A bracket by which a lead screw's nut lifts a carriage. The nut pushes up from below, and the carriage only rests on it.

Requirements, with the face of the carriage's mounting plate as datum:
- The screw's axis is vertical, 110 mm from that face.
- The nut's body, 100 in diameter, passes up through the bracket. Screw and nut are slid in from behind.
- A seat 170 in diameter bears on the underside.
- Four sleeves, 18 in diameter, stand at ±68 across and ±24 along from the axis. They need 1 mm of float all round.
- An M12 x 1 proximity switch, 72 before the axis, watches the seat from above.
- Two ribs 15 thick support it from below, 90 from the middle.
- Load 47 kN, and 97 kN in a jam.
- Number needed: 20 a year.

Since screw and nut arrive from behind, the bracket has to be open there: a slot 104 wide, rounded about the screw's axis, which clears the nut by 2 mm.

The outline is 230 by 190 mm, so that 63 mm of plate remains on each side of the slot for the sleeves and the seat. Thickness follows from the jam: 97 kN x 110 mm on a root 230 wide and 40 thick gives 174 MPa even before the ribs help, about half the yield of S355.

The sleeve holes are 20 mm, which gives the 1 mm of float. Round the switch's tip a relief of 20 mm, 12 deep, keeps steel out of its field, and the M12 x 1 thread above holds it. The plate is plasma-cut and then drilled in a jig.

The part in CadQuery (millimetres):

```python
"""Nut fork. z = 0 is its underside; y = 0 lies 60 before the face of the mounting plate, so the screw's axis is at y = 170."""

import math
import cadquery as cq


def tan(degrees):
    return math.tan(math.radians(degrees))


def grid(xs, ys):
    return [(x, y) for x in xs for y in ys]


def both(value):
    return (-value, value)


CARRIAGE_T = 40
SCREW_Y = 170
FORK_W = 230
FORK_L = 190
FORK_T = 40
FORK_SLOT = 104
FORK_PLATE_T = 20
FORK_Y = CARRIAGE_T + FORK_PLATE_T
NUT_SCREWS = grid(both(68), both(24))
SLEEVE_D = 18
NUT_FLOAT = 1
LANDING_SWITCH = (0, -72)
LANDING_RELIEF = (20, 12)
LANDING_THREAD = 12

fork = (
    cq.Workplane("XY")
    .moveTo(-FORK_W / 2, FORK_Y)
    .lineTo(FORK_W / 2, FORK_Y)
    .lineTo(FORK_W / 2, FORK_Y + FORK_L)
    .lineTo(FORK_SLOT / 2, FORK_Y + FORK_L)
    .lineTo(FORK_SLOT / 2, SCREW_Y)
    .threePointArc((0, SCREW_Y - FORK_SLOT / 2), (-FORK_SLOT / 2, SCREW_Y))
    .lineTo(-FORK_SLOT / 2, FORK_Y + FORK_L)
    .lineTo(-FORK_W / 2, FORK_Y + FORK_L)
    .close()
    .extrude(FORK_T)
)

fork = (
    fork.faces(">Z")
    .workplane(origin=(0, SCREW_Y, FORK_T))
    .pushPoints(NUT_SCREWS)
    .hole(SLEEVE_D + 2 * NUT_FLOAT)
    .faces(">Z")
    .workplane(origin=(0, SCREW_Y, FORK_T))
    .pushPoints([LANDING_SWITCH])
    .hole(LANDING_THREAD)
)

# the landing switch's relief, drilled from the underside
relief_d, relief_depth = LANDING_RELIEF
relief = (
    cq.Workplane("XZ", origin=(LANDING_SWITCH[0], SCREW_Y + LANDING_SWITCH[1], 0))
    .polyline([
        (0, 0),
        (relief_d / 2, 0),
        (relief_d / 2, relief_depth),
        (0, relief_depth + relief_d / 2 / tan(59)),
    ])
    .close()
    .revolve(360, (0, 0, 0), (0, 1, 0))
)

result = fork.cut(relief)
```
